We need a carrier for a code disc on a motor's rear shaft end. Heights are from the motor's rear face.

The shaft is 6.34 across, with a flat 2.675 from its axis between 2 and 10. The disc is film, 25.4 outside, 9 in the bore and 0.2 thick; its underside must sit at 7.6, square and centred. The encoder's floor ends at 2. The heads of its two screws stand on it, up to 4.1, and come within 7.0 of the axis. A circuit board comes within 8.3 of the axis between 4.5 and 5.5, and a reader within 8.8 above that.

It turns at up to 600 rpm, reverses often and carries only the disc. The height is set with a gauge at assembly, and a knock can push the shaft 0.7 toward the rear. Clean indoor air; 10,000 a year.

Run-out of the disc becomes reading error, so the bore, the disc's face and its spigot are all turned from 6061 bar. The bore is 6.35, which leaves 0.01 on the shaft.

The body is 13 across and 5 long, from 2.6 to 7.6. That leaves 0.6 above the floor, 0.5 beside the screws' heads and 1.8 beside the board. Its top gives the film a ring 2 mm wide to be glued on. A spigot 8.96 across and 1 high centres the 9 mm hole.

One M2.5 set screw at mid-length bears on the shaft's flat. It holds the angle and lets the height be set first. With a screw 3 long, its end lies 0.8 below the hub's surface, so nothing sticks out as it turns.

CAD program (OpenSCAD, mm):

```openscad
// Encoder hub. z = 0 is its underside, 2.6 from the motor's rear face.

$fn = 96;

LEAD_IN = 0.3;
SHAFT_D = 6.35;
DISC_HUB_D = 13;
DISC_HUB_L = 5;
DISC_SPIGOT_D = 9;
DISC_SPIGOT_H = 1;
DISC_SPIGOT_PLAY = 0.04;
SET_SCREW = 2.5;

module hub_body() {
    bore_r = SHAFT_D / 2;
    hub_r = DISC_HUB_D / 2;
    spigot_r = (DISC_SPIGOT_D - DISC_SPIGOT_PLAY) / 2;
    top = DISC_HUB_L + DISC_SPIGOT_H;

    rotate_extrude()
        polygon([
            [bore_r + LEAD_IN, 0],
            [hub_r - LEAD_IN, 0],
            [hub_r, LEAD_IN],
            [hub_r, DISC_HUB_L],
            [spigot_r, DISC_HUB_L],
            [spigot_r, top - LEAD_IN],
            [spigot_r - LEAD_IN, top],
            [bore_r, top],
            [bore_r, LEAD_IN]
        ]);
}

difference() {
    hub_body();
    translate([0, 0, DISC_HUB_L / 2])
        rotate([0, 90, 0])
            cylinder(h = DISC_HUB_D, d = SET_SCREW);
}
```
